- Job: join a geared motor to the drive dog of a liquid valve, and show an optical switch where home is.
- Distances run rearward from the front plate's rear face, on the common axis, in mm.
- Motor shaft: 8 across with a 0.5 flat, its tip at 11.5; the gearbox mounting begins at 28.35, with its screw heads.
- Dog: 6.8 across, from 3 to 11. It slides along a 2.5 cross pin at 7.5 and must be free to shift by 0.6 either way. The pin lies 0.5 off the axis, so that the dog fits only one way round. At home the pin is square to the line from the axis to the switch, and lies on the switch's side of the axis.
- Switch: a slot from 1 to 5 that opens toward the axis. Its mouth is 14 from the axis, it is 7.5 deep, and its beam is 16.3 from the axis.
- Torque 0.5 N m, 1.2 at most, through 90 degrees.
- Two per instrument: 2,000 a year.

Hub and disc share an axis, so I turn them as one piece from aluminium bar. A separate disc would need setting at every assembly.

One 8 mm bore serves both ends. The motor shaft fills 12.5 mm of it from the rear, and an M3 set screw bears on the flat. At the front the 6.8 mm dog has 0.6 mm all round, exactly its needed shift.

The hub is 16 across and 21.5 long. That leaves 4 mm of wall each side for the pressed-in cross pin. At 1.2 N m, each wall takes about 1.2 / 0.012 = 100 N on 10 mm², or 10 MPa.

The disc is 38 across and 1.5 thick. It runs from 2.5 to 4 mm behind the plate, so it clears both sides of the switch's slot, and reaches 5 mm into it. A 2.5 mm eye at 16.3 mm radius lets the beam through at home.

The model, in CadQuery:

```python
"""Index coupling.

z runs rearward on the axis from the disc's front face, which is 2.5 behind the front plate's rear face.
INDEX_LOW, INDEX_TOP, INDEX_PIN_Y and INDEX_SET_Y count from 12 in front of the plate's rear face.
"""

import cadquery as cq

TIGHT = 0.02
PIN_D = 2.5
HUB_D = 16
INDEX_R = 19
INDEX_LOW, INDEX_TOP, INDEX_PIN_Y, INDEX_SET_Y = 14.5, 36, 19.5, 31
INDEX_PIN_OFF = 0.5

INDEX_L, INDEX_BORE, INDEX_EYE_D = INDEX_TOP - INDEX_LOW, 8, 2.5
INDEX_OUTLINE = [(HUB_D / 2 - 0.5, INDEX_L), (HUB_D / 2, INDEX_L - 0.5), (HUB_D / 2, 1.5), (INDEX_R, 1.5), (INDEX_R, 0)]
INDEX_PIN, INDEX_SCREW = (INDEX_PIN_OFF, INDEX_PIN_Y - INDEX_LOW), (0, INDEX_SET_Y - INDEX_LOW)
INDEX_EYE = (INDEX_R - 2.7, 0)

screw = cq.Workplane("XZ").moveTo(*INDEX_SCREW).circle(3 / 2).extrude(HUB_D)
pin = cq.Workplane("XZ").moveTo(*INDEX_PIN).circle((PIN_D - TIGHT) / 2).extrude(HUB_D, both=True)
eye = cq.Workplane("XY").moveTo(*INDEX_EYE).circle(INDEX_EYE_D / 2).extrude(1.5)

coupling = (
    cq.Workplane("XZ")
    .polyline([(INDEX_BORE / 2, INDEX_L), *INDEX_OUTLINE, (INDEX_BORE / 2, 0)])
    .close()
    .revolve(360, (0, 0), (0, 1))
    .cut(screw)
    .cut(pin)
    .cut(eye)
)

result = coupling
```
